Under the turning turret of a desktop arm, this part steadies the turret on a fixed deck, a disc 154 mm across and 2 mm thick whose top lies 24 mm below this part's underside. It is clamped between the turret's floor and a hub on the base axis, which has a 7.46 mm spigot and M3 screws at (0, ±8.5) and (±7, 0) mm, and it carries 3 × 10 × 4 mm ball bearings that run on the deck's rim, above and below. The arm tips it with up to 1.17 N·m along the line from 0° to 180°, and knocks can tip it sideways too; a bundle of leads rises from the deck 60 mm from the axis and, seen from this part, sweeps from 63° to 243° as the base turns, so that sector must stay open. 200 a year, indoors.

The leads rule out arms all round. Two at right angles, at 0° and −90°, stay out of their sector. Each pinches the rim between an upper and a lower bearing, so it holds against both lifting and pressing, and the hub gives the third point.

The part is laser-cut from 2 mm aluminium, with each leg folded down at 2 mm inside radius. The legs' inner faces lie 80 mm from the axis, 3 mm outside the rim. The bearing screws pass through upright slots, 4.6 × 3.4 mm, centred 19 and 31 mm below the underside, so each bearing can be set against the disc.

With the load over one leg, a bearing takes 1.17 / 0.0756 = 15.5 N. The arms therefore taper from 42 mm at the root to 21 mm. They still flex, by about 0.8 mm under that load, which is the cost of flat sheet. The hub's holes are drilled and reamed after folding.

The model, in OpenSCAD:

```openscad
// Spider. Two arms whose legs reach down past the deck's rim and carry the rollers.

$fn = 96;
eps = 0.01;

SHEET = 2;
BEND_R = 2;
CORNER_R = 4;
M3_CLOSE = 3.1;
M3_CLEAR = 3.4;
LUG_Z = 26.5;
SPLINE_TOP = 42;
HORN_H = 5;
HORN_SOCKET_L = 3;
HORN_WIDE = 17;  // the two pairs of screw holes
HORN_NARROW = 14;
HORN_Z = SPLINE_TOP - HORN_SOCKET_L;
HORN_FACE = HORN_Z + HORN_H;
AXIS_HOLE_D = 7.5;  // reamed, for the hub's spigot
HUB_H = 6.5;
LOWER_T = 4;
FOOT_H = 3;
FOOT_POCKET_L = 2.5;
POST_L = 64;
LOWER_Z = FOOT_H - FOOT_POCKET_L;
LOWER_TOP = LOWER_Z + LOWER_T;
UPPER_Z = LOWER_TOP + POST_L;
UPPER_TOP = UPPER_Z + SHEET;
SPIDER_Z = UPPER_TOP - LUG_Z + HORN_FACE + HUB_H;
SPIDER_ARMS = [0, -90];
SPIDER_HALF = 21;
LEG_R = 80;
LEG_W = 21;
LEG_END_R = 7;
LEG_DROP = 32.5;
LEG_TAPER = 6.5;
ROLLER_D = 10;
ROLLER_PLAY = 0.04;
ROLLER_SLOT_L = 4.6;  // each roller is set against the rim in a slot, 0.8 up or down
ROLLER_Z = [UPPER_TOP + ROLLER_D / 2, UPPER_Z - ROLLER_D / 2 - ROLLER_PLAY];

reach = LEG_R - BEND_R;
half = LEG_W / 2;

function polar(radius, angle) = radius * [cos(angle), sin(angle)];

// Points along an arc, both ends included.
function arc(radius, from, to, steps, centre = [0, 0]) =
    [for (i = [0 : steps]) centre + polar(radius, from + (to - from) * i / steps)];

// The hole for the hub's spigot, the close pair of screw holes that clocks this part on the hub,
// and the other pair, with more clearance.
module horn_holes() {
    circle(d = AXIS_HOLE_D);
    for (side = [-1, 1]) {
        translate([0, side * HORN_WIDE / 2]) circle(d = M3_CLOSE);
        translate([side * HORN_NARROW / 2, 0]) circle(d = M3_CLEAR);
    }
}

module plan() {
    difference() {
        // rounds the inner corner between the arms
        offset(r = -BEND_R) offset(delta = BEND_R)
            polygon(concat(
                arc(CORNER_R, 90, 180, 24, [CORNER_R - SPIDER_HALF, SPIDER_HALF - CORNER_R]),
                [[-SPIDER_HALF, -SPIDER_HALF], [-half, -reach], [half, -reach],
                 [SPIDER_HALF, -SPIDER_HALF], [reach, -half], [reach, half],
                 [SPIDER_HALF, SPIDER_HALF]]
            ));
        horn_holes();
    }
}

// A right-angle bend about the origin, in the first quadrant, and the leg's sheet below it.
module bend_section() {
    bottom = -LEG_DROP - LEG_END_R;
    polygon(concat(
        [[-eps, BEND_R + SHEET]],
        arc(BEND_R + SHEET, 90, 0, 24),
        [[BEND_R + SHEET, bottom], [BEND_R, bottom]],
        arc(BEND_R, 0, 90, 24),
        [[-eps, BEND_R]]
    ));
}

// The leg seen from outside, with the rollers' slots.
module leg_face() {
    difference() {
        polygon(concat(
            [[half, SHEET + 1], [-half, SHEET + 1], [-half, -BEND_R]],
            arc(LEG_END_R, 180 + LEG_TAPER, 360 - LEG_TAPER, 48, [0, -LEG_DROP]),
            [[half, -BEND_R]]
        ));
        for (z = ROLLER_Z)
            translate([0, z - SPIDER_Z])
                hull()
                    for (side = [-1, 1])
                        translate([0, side * (ROLLER_SLOT_L - M3_CLEAR) / 2])
                            circle(d = M3_CLEAR);
    }
}

module leg() {
    intersection() {
        translate([reach, 0, -BEND_R])
            rotate([90, 0, 0])
                linear_extrude(LEG_W + 2, center = true)
                    bend_section();
        translate([reach - 1, 0, 0])
            rotate([90, 0, 90])
                linear_extrude(BEND_R + SHEET + 2)
                    leg_face();
    }
}

module spider() {
    linear_extrude(SHEET) plan();
    for (angle = SPIDER_ARMS)
        rotate([0, 0, angle]) leg();
}

spider();
```
